- Front and both flanks of a skate's control tray.
- Datum: X from the middle, Y back from the lid's front, Z from the floor.
- Tray floor: 611 mm wide, Z 60 to 64, from Y 4.5; back plate at Y 216. Both are welded to this part.
- The lid overlaps outside, 620 mm wide, lower edge at Z 87. In front it is notched: 225 mm wide round the console, up to 1 mm above the console's roof at Z 120.5, and up to Z 96.5 over the lamps.
- In front stands a console, welded to this part: display at X -28.5 and switch at X 50, both Z 84. A plug and a socket spanner for an 18 mm nut must reach them.
- Lamps: M10 stems, X ±146, Z 81. Latches: M3 screws, X ±198, Z 69 and 79.
- Charge socket: 18 x 10 mm, left flank, Y 170, Z 75.5.
- Lid stays: M5 at Y 44, Z 74, 600 N.
- Castors below swing out past the flanks and rise.
- 300 a year.

One strip of 2 mm DC01, laser-cut and bent twice, gives front and flanks without a corner weld. It wraps the tray floor closely, 615 mm outside, so floor and back plate can be stitched to it.

The top edge is at Z 104, so the lid overlaps it by 17 mm, or 7.5 mm over the lamps, and drips run off outside. Round the console the lid is notched and doesn't reach down to this edge; there the console's roof catches the drips. In front the wall reaches down to Z 53 and screens the top 7 mm under the floor; the castors stay in the open. The flanks stop at Z 60, because the castors swing out there.

Behind the console two windows give access: 36 x 18 mm for the display's plug and a 28 mm hole for the spanner. The other holes fit their screws, stems and socket. The lid's stop load bears on the stay holes with 600 / (5 x 2) = 60 MPa.

CAD program (CadQuery, mm):

```python
"""Tray wall."""

import math
import cadquery as cq

SHEET = 2  # covers, guards, tray wall, console, well, straps and castor springs; also the usual inside bend radius
CLEAR = {3: 3.4, 4: 4.5, 5: 5.5, 6: 6.6, 8: 9, 10: 11}  # ISO 273 clearance holes
AXLE_Y = 445  # axle line and disc axis
WALL_L = 438
FRONT_T = 6
LID_T = 1.5
LID_TOP = 152
KNUCKLE_D = 8
HINGE_Y, HINGE_Z = 212, LID_TOP - LID_T - KNUCKLE_D / 2
LID_OPEN = 100  # degrees, past centre, where both stays are fully out
TRAY_W, TRAY_Y, TRAY_LOW = 615, 2.5, 53
TRAY_TOP = 104
FLOOR_LOW = 60
BACK_T = 4
BACK_Y = AXLE_Y - WALL_L / 2 - FRONT_T - BACK_T
STAY_L = 200
STAY_HEAD = (160, 123)
STAY_FOOT_Z = 74
swing = math.radians(-LID_OPEN)
arm_y, arm_z = STAY_HEAD[0] - HINGE_Y, STAY_HEAD[1] - HINGE_Z
STAY_OPEN = (
    HINGE_Y + arm_y * math.cos(swing) - arm_z * math.sin(swing),
    HINGE_Z + arm_y * math.sin(swing) + arm_z * math.cos(swing),
)
STAY_FOOT = (STAY_OPEN[0] - math.sqrt(STAY_L ** 2 - (STAY_OPEN[1] - STAY_FOOT_Z) ** 2), STAY_FOOT_Z)
DISPLAY_AT = (-28.5, 84)
SWITCH_AT = (50, 84)
DISPLAY_WINDOW, SWITCH_WINDOW = (36, 18), 28  # in the tray wall behind the console, for a plug and a socket spanner
LAMP_X = 146
LAMP_Z = 81
LAMP_HOLE = 10.2
LATCH_X, LATCH_Z = 198, 73  # the lever's pivot
LATCH_SCREWS = (-4, 6)
MOUTH_HOLE = (18, 10)
SOCKET_AT = (170, 75.5)  # the charge socket, in the tray's left flank
FENDER_Y = 6.5


def block(inset, radius):
    """The tray's full-height block, inset from the front and flanks, with its front corners rounded."""
    return (
        cq.Workplane("XY", origin=(0, TRAY_Y + inset, TRAY_LOW))
        .box(TRAY_W - 2 * inset, BACK_Y - TRAY_Y - inset, TRAY_TOP - TRAY_LOW, centered=(True, False, False))
        .edges("|Z and <Y")
        .fillet(radius)
    )


def pair_of(apart, about=(0, 0)):
    return [(about[0] + side * apart / 2, about[1]) for side in (1, -1)]


wall = block(0, 2 * SHEET).cut(block(SHEET, SHEET))

# the flanks end at the floor, clear of the rising castors
wall = wall.cut(
    cq.Workplane("XY", origin=(0, FENDER_Y, TRAY_LOW))
    .box(TRAY_W, BACK_Y, FLOOR_LOW - TRAY_LOW, centered=(True, False, False))
)

flank = cq.Workplane("YZ", origin=(-TRAY_W / 2, 0, 0))
mouth = flank.center(*SOCKET_AT).rect(*MOUTH_HOLE).extrude(SHEET).edges("|X").fillet(1)
wall = wall.cut(mouth)

front = cq.Workplane("XZ", origin=(0, TRAY_Y, 0))
display = front.center(*DISPLAY_AT).rect(*DISPLAY_WINDOW).extrude(-SHEET).edges("|Y").fillet(5)
switch = front.pushPoints([SWITCH_AT]).circle(SWITCH_WINDOW / 2).extrude(-SHEET)
lamps = front.pushPoints(pair_of(2 * LAMP_X, (0, LAMP_Z))).circle(LAMP_HOLE / 2).extrude(-SHEET)
latches = (
    front.pushPoints([(side * LATCH_X, LATCH_Z + up) for side in (1, -1) for up in LATCH_SCREWS])
    .circle(CLEAR[3] / 2)
    .extrude(-SHEET)
)
wall = wall.cut(display).cut(switch).cut(lamps).cut(latches)

stays = flank.pushPoints([STAY_FOOT]).circle(CLEAR[5] / 2).extrude(TRAY_W)
wall = wall.cut(stays)

result = wall
```
